The load bed of our utility vehicle tips about a cross pin and must stop at 45°. I need the piece that stops it, one at the rear end of each frame rail.

Take the pin's axis as datum. The rail is a 50 x 50 mm box tube centred on that height, and it ends 25 mm behind the pin. The bed's runner lies straight above it, a box tube of the same size with its corners rounded to 4.5 mm. The bed's lugs swing past both sides of the rail's end, 2 mm away. With the bed down, the runner's flat underside is 36 mm above the axis and its end is 35 mm behind it. A gas spring and a load that has slid to the back press each runner square onto your piece with up to 8 kN. The open tailgate swings past behind, so stay within 35 mm of the rail's end. It lives outdoors in mud. Ten a year.

The tipped runner should land on a face, not an edge, or it will dent. Its underside then lies at 45°, still 36 mm from the pin, so I give the block a slope in exactly that plane.

A piece of 50 x 25 mm flat bar in S235 does it: one square cut, one mitre, no machining. It covers the rail's open end and is welded round it. Grind the top seam to below the slope's plane: the tipped runner passes only 0.6 mm from the rail's edge there, and would land on a raised bead. Grind the side seams flush, to clear the lugs. The slope begins 1 mm above the rail's top at the front and falls to 24 mm below it at the back, which gives the runner a bearing strip 35 mm long and 41 mm wide, between its rounded corners. The 8 kN pushes forward as well as down, so it presses the block against the rail. The weld sees about 5.7 kN in shear, which is little for a seam of this length: after grinding, 1 mm of throat along the sides and foot alone, 150 mm, would see 38 MPa. At 25 mm thick the block stays 10 mm inside the tailgate's limit.

The model, in build123d:

```python
"""Bed stop. The origin is at the height of the pin's axis and 37.5 mm behind it, in the middle of the bar's thickness; y points forward, z up."""

from math import acos, cos, radians, sin, tan
from build123d import *

def polar(radius, angle, centre=(0, 0)):
    return centre[0] + radius * cos(radians(angle)), centre[1] + radius * sin(radians(angle))


HEAVY = (50, 50, 3)
BED_STOP = 36
BED_TILT = 45
RAIL_TAIL, STOP_BAR = 25, (50, 25)  # how far the rail ends behind the pin's axis; the flat bar's width and thickness
HOME = Location()


def spot(axis, u, v, w):
    """The point at w along the axis, and at u, v on the two other axes in the order x, y, z."""
    return Vector({"x": (w, u, v), "y": (u, w, v), "z": (u, v, w)}[axis])


def rounded(points, radii, closed=True):
    """Straight lines through the points, with an arc of the given radius in each corner."""
    stops = []
    for k, (p, r) in enumerate(zip(points, radii)):
        if not r or not closed and k in (0, len(points) - 1):
            stops.append((p, None, p))
            continue
        a, b = (points[k - 1] - p).normalized(), (points[(k + 1) % len(points)] - p).normalized()
        half = acos(a.dot(b)) / 2
        stops.append((p + a * (r / tan(half)), p + (a + b).normalized() * (r / sin(half) - r), p + b * (r / tan(half))))
    edges = []
    for k, (start, middle, end) in enumerate(stops):
        if middle is not None:
            edges.append(Edge.make_three_point_arc(start, middle, end))
        following = stops[(k + 1) % len(stops)][0]
        if (closed or k < len(stops) - 1) and (following - end).length > 1e-6:
            edges.append(Edge.make_line(end, following))
    return Wire(edges)


def sketch(axis, w, corners, r=0):
    """A face across the axis at w; a corner is (u, v), or (u, v, its own radius)."""
    return Face(rounded([spot(axis, c[0], c[1], w) for c in corners], [c[2] if len(c) > 2 else r for c in corners]))


def pad(axis, start, end, corners, r=0, mode=Mode.ADD, at=HOME):
    way = (at * Pos(spot(axis, 0, 0, end - start))).position - at.position
    extrude(at * sketch(axis, start, corners, r), way.length, way.normalized(), mode=mode)


def block(x0, x1, y0, y1, z0, z1, r=0, axis="z", mode=Mode.ADD, at=HOME):
    """A box between these faces, its edges along the axis rounded by r."""
    w, (u0, u1), (v0, v1) = {"x": ((x0, x1), (y0, y1), (z0, z1)), "y": ((y0, y1), (x0, x1), (z0, z1)), "z": ((z0, z1), (x0, x1), (y0, y1))}[axis]
    pad(axis, *w, [(u0, v0), (u1, v0), (u1, v1), (u0, v1)], r, mode, at)


def saw_off(point, normal):
    """Takes away all that lies beyond the plane."""
    split(bisect_by=Plane(point, z_dir=normal), keep=Keep.BOTTOM)


with BuildPart() as part:
    w, l = STOP_BAR
    block(-w / 2, w / 2, -l / 2, l / 2, -HEAVY[1] / 2, HEAVY[1])
    saw_off((0, *polar(BED_STOP, 90 + BED_TILT, (RAIL_TAIL + l / 2, 0))), (0, *polar(1, 90 + BED_TILT)))

result = part.part
```
